When a clamp robot opens its arms, its worm is pushed backwards along its shaft with up to 24 N. Something must pass that push to the frame behind.

Measure forward from the frame's front face. With the worm fully forward, its flat rear face is 16.3 mm away; leave 0.2 to 0.4 mm of play. That face is about 5.9 mm in diameter and turns at up to 133 rpm. The worm is acetal, the frame ABS.

The shaft between them is a cross axle, 4.7 mm across. It enters the frame through a hole with a 6.2 mm recess, so the frame offers no support inside that diameter. Arm gears on both sides leave a clear space 12 mm in diameter round the shaft. No grease: the worm must stay dry. The piece is threaded on by hand. One per robot, 20,000 a year.

A loose sleeve on the shaft does the job without any fastening. At 16.0 mm long it leaves 0.3 mm of play.

The two ends set its diameters. At the frame it must reach past the 6.2 mm recess, so it is 7.4 mm outside; with its edge chamfered 0.2 mm, about 8 mm2 bears on the frame. At the worm the bore must stay well inside the 5.9 mm face. It is 4.9 mm at its middle and 5.1 mm at its ends, which leaves about 7 mm2. So 24 N makes about 3 MPa at either end, low enough to run dry at this speed. The bore also clears the 4.7 mm axle, so the sleeve may turn or stand still.

I choose PA6 because it rubs against acetal with less wear than acetal on itself. The sleeve is injection moulded lying in the parting. Slides from both ends core the bore, hence its draft from the middle.

The model, in build123d:

```python
"""Thrust tube. Lies loose on the worm's axle and takes the thrust of opening to the frame behind it.

z runs along the axle from the tube's middle, which is 8 mm before the frame's front face when the tube bears on it.
"""

from math import radians, tan
from build123d import *

PITCH = 8
HOLE = 4.9
DRAFT = 0.6
SLOPE = tan(radians(DRAFT))
BUSH_D = 7.4
THRUST_TUBE_L = 2 * PITCH


def turned(*outline):
    """A solid of revolution about z, from (radius, z) corners."""
    with BuildPart() as part:
        with BuildSketch(Plane.XZ):
            with BuildLine():
                Polyline(*outline, close=True)
            make_face()
        revolve(axis=Axis.Z)
    return part.part


r, bore, end = BUSH_D / 2, HOLE / 2, THRUST_TUBE_L / 2
half = [(bore + end * SLOPE, end), (r - 0.2, end), (r, end - 0.2)]
with BuildPart() as part:
    add(turned((bore, 0), *half, *[(x, -z) for x, z in reversed(half)]))

result = part.part
```
